The side walls of a substation's 10 kV room are hollow, with louvres low down and stone wool above. A liner closes each on the room side.

Datum: mid-width and lower edge of the wall.

- The wall is a tray, 1079 wide and 2025 mm high; the liner lies on its flange tips and ends flush.
- Cover the wool, from 635 mm up.
- Let in air from louvres spread over x = ±415, 199 to 583 mm up.
- Two M8 socket screws stand in the hollow at x = ±340, heads 10 mm up. They are fitted and tightened from the room.
- Posts and a partition are fixed to the liner by 4.8 mm sheet screws, 163, 1013 and 1863 mm up: 18 and 56 mm from the door-side edge, 56 mm from the corner edge.
- One wall of each building is the other hand.
- 400 a year.

The liner has to be closed above and open below, and must give a hand and a key access to the base screws. It is a flat sheet of 1.5 mm DX51D, laser cut, welded to the wall tray and powder coated with it.

Three windows of 250 x 590 mm run from 15 to 605 mm up. They end 30 mm below the wool. Their 0.44 m² is far more than the louvres can pass, so the liner does not throttle the air. The outer two stand in front of the base screws, which go in through the window and then down. The 50 mm bars between the windows tie the lower edge to the sheet.

The 3.8 mm holes let 4.8 mm screws cut their own thread, so no nuts are needed in the closed hollow. I repeat both screw lines at each edge. Three of the twelve holes then stay empty, but one pattern serves walls of either hand.

CAD program (CadQuery, mm):

```python
"""MV wall liner. z = 0 is at the ground, 125 below the wall's lower edge; y = 0 is on the wall's outer face."""

import cadquery as cq

LENGTH = 4400
EAVES = 2150
WALL = 40
SKIN_T = 1.5
PILOT = 3.8
BASE = 125
DOOR_X = -465  # middle of the transformer doors and of the transformer
LEAF = 650
CORRIDOR_LEAF = 1050
GAP = 4
PAIR = 2 * LEAF + 3 * GAP
CORRIDOR = CORRIDOR_LEAF + 2 * GAP
CORRIDOR_X = LENGTH / 2 - WALL - CORRIDOR / 2
WALLS = {"MV": (-LENGTH / 2, DOOR_X - PAIR / 2), "Middle": (DOOR_X + PAIR / 2, CORRIDOR_X - CORRIDOR / 2), "LV": (CORRIDOR_X - CORRIDOR / 2, LENGTH / 2)}
POST_BOLT = 56
POST_SCREW = 18
POST_MIDDLE = (BASE + EAVES) / 2
MV_PARTITION = WALLS["MV"][1] - POST_BOLT

name = "MV"
screw_line = MV_PARTITION

wide, middle = WALLS[name][1] - WALLS[name][0], sum(WALLS[name]) / 2

sheet = (
    cq.Workplane("XZ", origin=(0, WALL, POST_MIDDLE))
    .rect(wide, EAVES - BASE)
    .extrude(SKIN_T)
)

windows = (
    cq.Workplane("XZ", origin=(0, WALL, BASE + 310))
    .rarray(300, 1, 3, 1)
    .rect(250, 590)
    .extrude(SKIN_T)
    .edges("|Y")
    .fillet(10)
)

post_screws = (
    cq.Workplane("XZ", origin=(0, WALL, POST_MIDDLE))
    .rarray(wide - 2 * POST_SCREW, 850, 2, 3)
    .circle(PILOT / 2)
    .extrude(SKIN_T)
)

partition_screws = (
    cq.Workplane("XZ", origin=(0, WALL, POST_MIDDLE))
    .rarray(2 * abs(screw_line - middle), 850, 2, 3)
    .circle(PILOT / 2)
    .extrude(SKIN_T)
)

result = sheet.cut(windows).cut(post_screws).cut(partition_screws)
```
